Inside a robot's wrist, a short shaft passes the drive from a mitre gear at its inner end to a spur gear at its outer end. Positions count along it from the apex of the mitre gears. The mitre gear has a 15 mm bore with a 5 mm keyway and sits from 24 to 50 mm, followed by a 1 mm shim of 20 mm bore. Two 6304 ball bearings (20 x 52 x 15) lie at 51 to 66 and 86 to 101 mm, and a loose 20 mm spacer follows. The spur gear, of 70 mm pitch diameter, has a 20 mm bore with a 6 mm keyway and sits from 121 to 141 mm. A cover closes the space at 148 mm. The shaft runs at 3,000 rpm in oil mist and carries 27 N m at peak; 1,000 a year are needed.

Parts go on from both ends, so the shaft is thickest in the middle: a 26 mm collar from 66 to 86 mm keeps the bearings apart, and the diameter falls to 20 mm on both sides and to 15 mm for the mitre gear. It is turned from 42CrMo4 and its seats are ground.

The 15 mm seat runs to 50.3 mm, just past the gear's back. The gear therefore bears on the shim and not on the step, and the shim's thickness sets the backlash.

At the outer end the spacer, spur gear and bearing are held by a circlip in a groove at 141 mm. The shaft ends at 144 mm, 4 mm from the cover.

At the mitre gear's mean radius of 27 mm the peak makes about 1 kN. On a 23 mm lever that bends the 15 mm section at its step with roughly 70 MPa, which tempered steel carries easily. Both gears are driven by 16 mm keys.

CAD program (FreeCAD, mm):

```python
"""A5 lay shaft."""

import FreeCAD as App
import Part
from FreeCAD import Vector

CHAMFER = 0.5
KEYS = {15: (5, 5, 3), 20: (6, 6, 3.5)}  # width, height, depth in the shaft: DIN 6885
KEY_L = 16
CIRCLIPS = {20: (19, 1.2, 2.6)}  # groove, thickness, width: DIN 471


def stepped(start, *steps):
    """A profile from steps (diameter, level at which it ends)."""
    levels = [start] + [z for _, z in steps]
    return [corner for (d, z), low in zip(steps, levels) for corner in ((d, low), (d, z))]


def broken(outer):
    """The outer profile, closed on the axis, with a lead-in chamfer on each square outside corner."""
    ring = [Vector(d / 2, 0, z) for d, z in [(0, outer[0][1])] + outer + [(0, outer[-1][1])]]
    out = [ring[0]]
    for before, p, after in zip(ring, ring[1:], ring[2:]):
        a, b = (p - before).normalize(), (after - p).normalize()
        square = a.cross(b).y < -0.99
        out += [p - a * CHAMFER, p + b * CHAMFER] if square else [p]
    return out + [ring[-1], ring[0]]


def turn(outer):
    """Revolves a turned body about z."""
    face = Part.Face(Part.makePolygon(broken(outer)))
    return face.revolve(Vector(0, 0, 0), Vector(0, 0, 1), 360)


def clip_groove(d, z):
    """A circlip's groove, from level z upward."""
    root, thickness, _ = CIRCLIPS[d]
    base, width = Vector(0, 0, z), thickness + 0.1
    return Part.makeCylinder(d, width, base).cut(Part.makeCylinder(root / 2, width, base))


def keyseat(d, z, length=KEY_L):
    """A round-ended keyseat on the +x side of a shaft along z."""
    width, _, depth = KEYS[d]
    x, r = d / 2 - depth, width / 2
    low, high = z - length / 2 + r, z + length / 2 - r
    a, b = Vector(x, r, low), Vector(x, r, high)
    c, e = Vector(x, -r, high), Vector(x, -r, low)
    outline = Part.Wire([
        Part.LineSegment(a, b).toShape(),
        Part.Arc(b, Vector(x, 0, high + r), c).toShape(),
        Part.LineSegment(c, e).toShape(),
        Part.Arc(e, Vector(x, 0, low - r), a).toShape(),
    ])
    return Part.Face(outline).extrude(Vector(d - x, 0, 0))


MITRE_FRONT = 24
MITRE_BACK = 50
MITRE_KEY = (MITRE_FRONT + MITRE_BACK) / 2
SPUR_W = 18
SPUR_HUB = 2
A6_SPUR_Y, A5_SPUR_Y = 103, 123  # where the spur gear's teeth begin on a sister shaft and on this one, from the apex of the mitre gears
SPUR_END = A5_SPUR_Y + SPUR_W
LAY_BEARING_Y, LAY_BEARING_W = (MITRE_BACK + 1, A6_SPUR_Y - SPUR_HUB - 15), 15

shaft = turn(stepped(
    MITRE_FRONT,
    (15, MITRE_BACK + 0.3),
    (20, LAY_BEARING_Y[0] + LAY_BEARING_W),
    (26, LAY_BEARING_Y[1]),
    (20, SPUR_END + 3),
))
shaft = shaft.cut(clip_groove(20, SPUR_END))
shaft = shaft.cut(keyseat(15, MITRE_KEY))
shaft = shaft.cut(keyseat(20, A5_SPUR_Y + 8))

result = shaft
Part.show(result)
```
